When a waste-water tank is full, a float must shut its air pipe before water reaches the air pump. This part makes the closure tight.
- The pipe is upright, of 14 mm bore and 16 mm outside, with a sawn, slightly uneven mouth.
- The float swings a flat, hard plate over the mouth. It comes level 1.6 mm above it and there covers at least 12 mm to every side of the pipe's axis. Only this seat stops it. Its hinge lies 18 mm to one side of that axis and 21 mm below the mouth.
- The float pushes only lightly. The pump keeps the tank 5 kPa below the outside air to lift the waste water, draws 12 at most in the shut pipe, and may help.
- The plate can arrive a little out of parallel.
- Air must pass freely while the float is down.
- It lives in dirty water with detergent and hair, and must stay in place without tools or glue.
- 60,000 pieces a year.

A hard plate on a sawn pipe leaks, so the seat has to give. I press it in silicone, which stays soft in detergent and needs little force.

A plug 14.5 mm across goes into the 14 mm bore and holds by its squeeze. A shoulder 16 mm across stops it on the mouth. The way through is 11.2 mm wide.

Above the shoulder a lip flares out to 21 mm and stands 2 mm high. The plate is level at 1.6 mm, where it bends the lip by 0.4 mm, which takes up tilt. The lip thins from about 0.9 to 0.4 mm, so its edge bends first. Once it touches, the pump draws the pipe down to 12 kPa at most while the tank stays at 5, and the difference pulls the plate on with up to 7 kPa × 346 mm² = 2.4 N. The thin lip can't hold that at 1.6 mm. It folds further, at most until the plate lands on the thick ring over the pipe's wall, 0.7 mm above the mouth. The plate then tips by 0.9 mm in 25.4 mm, or 2°, and on the hinge's side still bends the lip by 0.7 mm, so the closure stays tight. The 21 mm lip leaves at least 1.5 mm of plate to spare all round while the plate is level; tipping takes up to 0.8 mm of that on the hinge's side.

The mould parts just under the lip's edge, so that no flash lies on the sealing face.

The part in CadQuery (millimetres):

```python
"""Float seat. It is pushed into the air pipe's mouth. The vacuum draws its flared lip against the float's plate."""

import cadquery as cq

FLOAT_SEAT_R = 10.5
FLOAT_SEAT_HIGH = 2

r, top = FLOAT_SEAT_R, FLOAT_SEAT_HIGH
result = (
    cq.Workplane("XZ")
    .polyline([(5.6, -6), (6.8, -6), (7.25, -5), (7.25, 0), (8, 0), (r, top - 0.3), (r, top), (r - 0.3, top), (7.4, 0.7), (5.7, 0.3)])
    .close()
    .revolve(360, (0, 0), (0, 1))
)
```
